Users refill an incubator's water basin by hand, 3.8 L at a time, with the shelves in place. This part catches the water at the chamber's mouth and leads it back into the basin.

Datum: y back from the cabinet's front face, z up from the chamber floor; mm.

- Basin: its front wall is at y = 70.
- Lowest shelf: front edge at y = 22.6, reaching down to z = 41.
- Closed door: at this height it reaches back to y = -8. The mouth's seal stands 2 above the floor.
- Slope: 5° down to the rear, with the front lower edge at y = -4, z = 10.
- Basin cover: 0.91 thick stainless sheet, top at z = 16, front edge at y = 45, with a notch 60 wide that holds this part for good.
- Surroundings: water, 70% ethanol, 180 °C when sterilising.
- Quantity: 1,000 a year.

Water has to enter in front of the lowest shelf and leave over the basin, and that fixes the length. At 90 mm on a 5° slope, the trough starts 27 mm ahead of the shelf and ends at y = 86, about 16 mm past the basin's front wall. The floor falls 90 x sin 5° = 7.8 mm on the way, so it drains empty.

It is a channel 60 mm wide, the full width of the notch, closed by a wall at the front and open at the rear. The walls are 16 mm high. Where they pass through the cover they still stand 2 to 6 mm above its top, which keeps the water off the sheet.

I laser cut and fold it from 0.91 mm 304 stainless steel, the cover's own thickness, which suits the weld between them. The front wall folds up from the same blank. Its corners are welded shut, since water is poured against them.

The model, in CadQuery:

```python
"""Fill trough, drawn level, with its origin at the middle of its front lower edge.

In the chamber that edge is at y = -4, z = 10, and the trough tips 5 degrees down to the rear.
"""

import cadquery as cq

THIN = 0.91
LAP = 24
COVER_H = 16
FILL_W = 60
FILL_L = 90

LOW = (True, False, False)

# A U-shaped channel along Y
channel_l = FILL_L - 2 * THIN
channel = (
    cq.Workplane("XY", origin=(0, 2 * THIN, 0))
    .box(FILL_W, channel_l, COVER_H, centered=LOW)
    .edges("|Y and <Z")
    .fillet(2 * THIN)
)
channel_space = (
    cq.Workplane("XY", origin=(0, 2 * THIN, THIN))
    .box(FILL_W - 2 * THIN, channel_l, COVER_H - THIN, centered=LOW)
    .edges("|Y and <Z")
    .fillet(THIN)
)
channel = channel.cut(channel_space)

# An L-shaped end wall, its foot lapping into the channel floor
end_w = FILL_W - 4 * THIN
end = (
    cq.Workplane("XY")
    .box(end_w, LAP, COVER_H, centered=LOW)
    .edges("|X and <Y and <Z")
    .fillet(2 * THIN)
)
end_space = (
    cq.Workplane("XY", origin=(0, THIN, THIN))
    .box(end_w, LAP - THIN, COVER_H - THIN, centered=LOW)
    .edges("|X and <Y and <Z")
    .fillet(THIN)
)
end = end.cut(end_space)

result = channel.union(end)
```
